- Nose of a steel shaft that a technician pushes blind into a motor's hollow shaft; it must keep steel from scoring the bore.
- Motor bore: 19.05 mm. The steel shaft is 19.02 mm.
- Datum: the steel shaft's end. It has a 12 mm bore, 8.5 mm deep, to hold this part.
- A 7.85 mm bolt passes through the middle and turns freely.
- The motor's internal thread begins 7 mm beyond the datum.
- Pressed in and drawn out by hand; no load once the shaft is home.
- Warm and dry, up to 80 °C; must shed no hard particles.
- Yearly need: 100.

PTFE is softer than the motor's bore and slides easily, so the nose can touch the bore without marking it. It is turned from rod in one set-up.

The nose is 18.8 mm across, a little under the steel shaft, and its front edge is rounded to 2.5 mm to find the hole. It is 5.5 mm long, which leaves 1.5 mm before the motor's thread.

A plain spigot holds it. At 12.08 mm in a 12 mm bore it grips by 0.08 mm, which soft PTFE allows by hand; barbs or a thread would bring nothing, since the part carries no load in use. The spigot is 8 mm long and stops 0.5 mm short of the bore's floor, so the nose seats on the shaft's end. The 8.5 mm hole clears the bolt by 0.3 mm all round and leaves a spigot wall of 1.8 mm.

The model, in OpenSCAD:

```openscad
// Shaft cap.

$fn = 96;

SEAL_BORE = 12;
CAP_D = 18.8;
CAP_H = 5.5;
CAP_EDGE_R = 2.5;
CAP_BORE = 8.5;
CAP_SPIGOT_D = SEAL_BORE + 0.08;
CAP_SPIGOT_L = 8;
eps = 0.01;

// Disc standing on z = 0, with its top edge rounded
module rounded_disc(d, h, r) {
    steps = $fn / 4;
    rotate_extrude()
        polygon(concat(
            [[0, 0], [d / 2, 0]],
            [for (i = [0 : steps])
                let (a = 90 * i / steps)
                [d / 2 - r + r * cos(a), h - r + r * sin(a)]],
            [[0, h]]
        ));
}

module cap() {
    difference() {
        union() {
            rounded_disc(CAP_D, CAP_H, CAP_EDGE_R);
            translate([0, 0, -CAP_SPIGOT_L])
                cylinder(d = CAP_SPIGOT_D, h = CAP_SPIGOT_L + 1);
        }
        translate([0, 0, -CAP_SPIGOT_L - eps])
            cylinder(d = CAP_BORE, h = CAP_SPIGOT_L + CAP_H + 2 * eps);
    }
}

cap();
```
